We need 100,000 a year of a crank that drives two legs of a toy horse and lifts one wing. Measure z outward along the shaft from the horse's middle. The 2 mm steel shaft ends at z 11.1, with a flat 0.6 mm from its axis from z 7.8 outward, facing the tail; its bearing boss ends at 7.65. Four links with 3.8 mm eyes stack from z 13.25 to 20.3 on a 3 mm throw, 42 degrees above the tailward line, and a headed pin keeps them on: its shank, 2.9 mm long and 1.94 mm over six crush lands, is pressed into a 1.8 mm hole. A ball-ended toe of 1.2 mm radius rests from straight above at z 10.9 to 11.5. Its centre must rise slowly from about 7 to 11.7 mm over the axis once a turn, then drop. Rotation is anticlockwise seen from outside. Except round the throw, a leg link sweeps past at z 12.65. Stall torque is 3 mN m.

One ABS moulding does both jobs, so the wing's timing can't slip against the legs'.

The disc is 2.1 mm thick, from z 9.9 to 12: wide enough for the toe's path, and 0.65 mm clear of the passing link. Its rim is a snail, rising from 5.7 to 10.5 mm radius against the rotation, with a steep drop. It works in this direction only.

The crank pin is 3.6 mm across on a 4.7 mm collar and ends at z 20.45, which leaves the links 0.15 mm of play. It is hollow for the headed pin, and this also keeps its wall even. At stall it carries 3 / 3 = 1 N. On the outermost link, 6.3 mm from the collar, that bends it to about 1.4 MPa.

The socket has a flat, so the crank goes on one way round. Two ribs press the shaft against that flat and take up the play. A small boss on the inner face takes the gate, away from the track.

The model, in CadQuery:

```python
"""Crank left."""

import math
import cadquery as cq

DRAFT = 1
FIT_DRAFT = 0.6
RIB_R, RIB_ROOM = 0.3, 0.1  # crush ribs in a bore that takes a steel shaft, and the room between them
CRANK_CRUSH = 0.07
END_PLAY = 0.15
JOURNAL = 3.6
PEG_HOLE = 1.8
CRANK_THROW = 3
CRANK_ANGLE = 42
FORE, HIND = -1, 1
LEFT = 1
UPPER_LINK_T = 1.5
LOWER_LINK_T = 1.8
CAM_Z = (9.9, 12)
CRANK_FACE = 13.1  # the collar of the crank pin
UPPER_Z = {HIND: CRANK_FACE + 2 * END_PLAY + 1.5 * UPPER_LINK_T}
LOWER_Z = {HIND: UPPER_Z[HIND] + (UPPER_LINK_T + LOWER_LINK_T) / 2 + END_PLAY}
LOWER_Z[FORE] = LOWER_Z[HIND] + LOWER_LINK_T + END_PLAY
CRANK_PIN_END = LOWER_Z[FORE] + LOWER_LINK_T / 2 + END_PLAY
SMALL_EYE = 4.7
PIN_LENGTH = 2.9
CAM_RISE = [(170, 6.1), (135, 7.1), (90, 8.2), (45, 9), (0, 9.6), (-45, 10.1), (-90, 10.4), (-116, 10.5), (-124, 10.4)]  # angle, radius
CAM_DROP = [(-131, 9.8), (-134, 8.4), (-141, 6.7), (-158, 5.7)]
CRANK_HUB, CRANK_HUB_Z = 4.3, 7.8
CRANK_GATE, CRANK_GATE_D = (0, -4.8), 2  # the sprue's stub stands on the inner face, clear of the track
SHAFT_D, SHAFT_END, SHAFT_FLAT = 2, 11.1, 0.6  # the flat lies this far from the axis


def polar(radius, angle):
    return cq.Vector(radius * math.cos(math.radians(angle)), radius * math.sin(math.radians(angle)), 0)


def loop(plane, points):
    """A smooth closed outline through the points."""
    following = points[1:] + points[:1]
    ways = [(b - a) * (1 / (b - a).Length ** 2) for a, b in zip(points, following)]
    tangents = [(a + b).normalized() for a, b in zip(ways[-1:] + ways[:-1], ways)]
    outline = plane.moveTo(points[0].x, points[0].y)
    for a, b, u, v in zip(points, following, tangents, tangents[1:] + tangents[:1]):
        reach = (b - a).Length * 0.34
        outline = outline.bezier([a + u * reach, b - v * reach, b], includeCurrent=True)
    return outline.close()


def turned(at, *steps):
    """A round feature along z through (diameter, z) steps."""
    outline = [(0, steps[0][1]), *((d / 2, z) for d, z in steps), (0, steps[-1][1])]
    return cq.Workplane("XZ").polyline(outline).close().revolve(360, (0, 0), (0, 1)).translate(at)


def mouth(d, z0, z1, lead=0.15):
    """Steps of a hole that opens at z0 with a lead-in."""
    return (d + 2 * lead, z0), (d, z0 + math.copysign(lead, z1 - z0)), (d, z1)


def spigot(d, z0, z1, lead=0.2):
    """Steps of a long peg along the mould's pull: d at its middle, drafted, with a lead-in at z1."""
    more = abs(z1 - z0) * math.tan(math.radians(FIT_DRAFT))
    return (d + more, z0), (d - more, z1 - math.copysign(lead, z1 - z0)), (d - more - 1.2 * lead, z1)


def socket(d, z0, z1):
    """Steps of a deep hole that opens at z0: straight as far as a pin reaches, then drafted."""
    grip = z0 + math.copysign(PIN_LENGTH, z1 - z0)
    return *mouth(d, z0, grip), cone(d, grip, z1, FIT_DRAFT)[1]


def crush_rib(shaft, crush, angle, z0, z1):
    """A round rib, pointed toward the mouth at z0, that grips a steel shaft and spares the wall round it."""
    steps = (RIB_R, z0), (2 * RIB_R, z0 + math.copysign(RIB_R / 2, z1 - z0)), (2 * RIB_R, z1)
    return turned(polar(shaft / 2 + RIB_R - crush, angle), *steps)


def cone(d, z0, z1, draft=DRAFT):
    """Steps of a drafted round, d across at z0, that narrows toward z1."""
    return (d, z0), (d - 2 * abs(z1 - z0) * math.tan(math.radians(draft)), z1)


side = LEFT
crank_pin = polar(CRANK_THROW, CRANK_ANGLE) * side

cam_points = [polar(radius, angle) for angle, radius in reversed(CAM_RISE + CAM_DROP)]
past_flat = cq.Workplane("XY").box(
    SHAFT_D - SHAFT_FLAT, 2 * SHAFT_D, SHAFT_END - CRANK_HUB_Z, centered=False
).translate((SHAFT_FLAT, -SHAFT_D, CRANK_HUB_Z))

disc = (
    loop(cq.Workplane("XY"), cam_points)
    .extrude(CAM_Z[1] - CAM_Z[0])
    .translate((0, 0, CAM_Z[0]))
    .union(turned((0, 0, 0), *cone(CRANK_HUB, CAM_Z[0], CRANK_HUB_Z)))
    .union(turned(crank_pin, (SMALL_EYE, CAM_Z[1]), (SMALL_EYE, CRANK_FACE), *spigot(JOURNAL, CRANK_FACE, CRANK_PIN_END)))
    .cut(turned(crank_pin, *socket(PEG_HOLE, CRANK_PIN_END, CAM_Z[0])))
    .union(turned((*CRANK_GATE, 0), *cone(CRANK_GATE_D, CAM_Z[0], CRANK_HUB_Z)))
)

# The socket takes the shaft one way round only, and two ribs press it against its flat
disc = disc.cut(
    turned((0, 0, 0), *cone(SHAFT_D + RIB_ROOM, CRANK_HUB_Z, SHAFT_END, FIT_DRAFT)).cut(past_flat)
).cut(turned((0, 0, 0), (SHAFT_D + 0.4, CRANK_HUB_Z), (2 * SHAFT_FLAT - 0.1, CRANK_HUB_Z + 0.65)))
for angle in (120, 240):
    disc = disc.union(crush_rib(SHAFT_D, CRANK_CRUSH, angle, CRANK_HUB_Z + 0.3, SHAFT_END + 0.1))

result = disc
```
